- Holds a spacecraft on its launcher and lets it go in orbit. One a year.
- Datum: the separation plane and the ring's axis; depths run into the craft.
- Launcher: 48 pins and springs sit in seats 7 mm across and 4 mm deep on a 937 mm circle, every 7.5° from 3.75°. Its leaves hook behind a 6 mm lip in an 880 mm bore, in a groove 892 mm across and 10 mm high.
- Craft: a flat plate at 33 mm depth, with 48 M6 threads, 12 mm deep, on a 916 mm circle, every 7.5° from 0°.
- Three switches on a 942 mm circle at 22.5°, 142.5° and 262.5°: M6 barrel 12 mm long, 8 mm hexagon 6 mm high, plunger 3 mm proud of the plane. Their 2.5 mm leads go on into the craft through 4.5 mm holes in its plate.
- Surrounding wall opening: 960 mm.
- Load: 35 kN·m tipping, 54 kN sideways.

The worst screw sees 4 x 35,000 / (48 x 0.916) = 3.2 kN, so all 48 threads are used. I mill the ring from a slice of rolled 7075 ring, which wastes far less than a metre-wide plate.

It is 958 mm outside, 1 mm clear of the wall all round. On the ring, nothing but the plungers may stand above the separation plane, so a notch 13 mm wide and 8 mm deep crosses the ring at each screw. An M6 head is 6 mm high and ends 2 mm under the plane. That leaves 25 mm of ring under the head, and an M6 x 35 gets 10 mm of thread in the plate.

The launcher's pins fall on the full-height lands between the notches. The switches screw into three notch floors, 13 mm outward of the screws, with a 4.5 mm hole below for each lead. The groove for the leaves is cut last, under the lip. A 12 mm flute runs down the bore at each notch.

CAD program (CadQuery, mm):

```python
"""Launcher ring. The half of the separation system that flies. z = 0 is the outer face of the surrounding wall, 8 mm under the separation plane, and z points out toward the launcher. Milled from a rolled ring, as it is too large for the lathe."""

import cadquery as cq

SKIN, CORE = 0.5, 24  # honeycomb walls
WALL = CORE + 2 * SKIN
RING_OD, RING_ID, RING_PROUD = 958, 880, 8
RING_CIRCLE, RING_SCREWS, RING_SEAT = 937, 48, (7, 4)  # the face is the separation plane; the launcher's shear pins and push-off springs sit in these seats
RING_LIP, RING_GROOVE = 6, (6, 10)  # the launcher's leaves hook behind this lip in the bore, and let go inward
SWITCH_CIRCLE = 942
SWITCH_START = 22.5
SWITCH_BARREL = (6, 12)
RING_LEAD = 4.5
RING_NOTCH, RING_NOTCH_DEPTH, RING_FLUTE, RING_SCREW_CIRCLE = 13, 8, 12, 916
CLEAR = {3: 3.4, 4: 4.5, 5: 5.5, 6: 6.6, 8: 9}


def on_circle(circle, count, z=0, start=0):
    """Places on a bolt circle, looking along +z."""
    return cq.Workplane("XY", origin=(0, 0, z)).polarArray(circle / 2, start, 360, count)


def holes(places, diameter, depth):
    """Holes sunk from each place, against the way it looks."""
    return places.circle(diameter / 2).extrude(-depth)


def ring_screws(z):
    return on_circle(RING_SCREW_CIRCLE, RING_SCREWS, z)


def switch_seats(z):
    return on_circle(SWITCH_CIRCLE, 3, z, SWITCH_START)


notches = (
    on_circle((RING_OD + RING_ID) / 2, RING_SCREWS, RING_PROUD)
    .rect(RING_OD - RING_ID, RING_NOTCH)
    .extrude(-RING_NOTCH_DEPTH)
)
groove = (
    cq.Workplane("XY", origin=(0, 0, RING_PROUD - RING_LIP))
    .circle(RING_ID / 2 + RING_GROOVE[0])
    .extrude(-RING_GROOVE[1])
)

ring = (
    cq.Workplane("XY", origin=(0, 0, RING_PROUD))
    .circle(RING_OD / 2)
    .circle(RING_ID / 2)
    .extrude(-(RING_PROUD + WALL))
    .cut(notches)
    .cut(holes(on_circle(RING_ID - 2, RING_SCREWS, RING_PROUD), RING_FLUTE, RING_PROUD + WALL))
    .cut(holes(ring_screws(RING_PROUD), CLEAR[6], RING_PROUD + WALL))
    .cut(holes(on_circle(RING_CIRCLE, RING_SCREWS, RING_PROUD, 180 / RING_SCREWS), *RING_SEAT))
    .cut(holes(switch_seats(RING_PROUD - RING_NOTCH_DEPTH), SWITCH_BARREL[0], SWITCH_BARREL[1] + 2))
    .cut(holes(switch_seats(RING_PROUD), RING_LEAD, RING_PROUD + WALL))
    .cut(groove)
)

result = ring
```
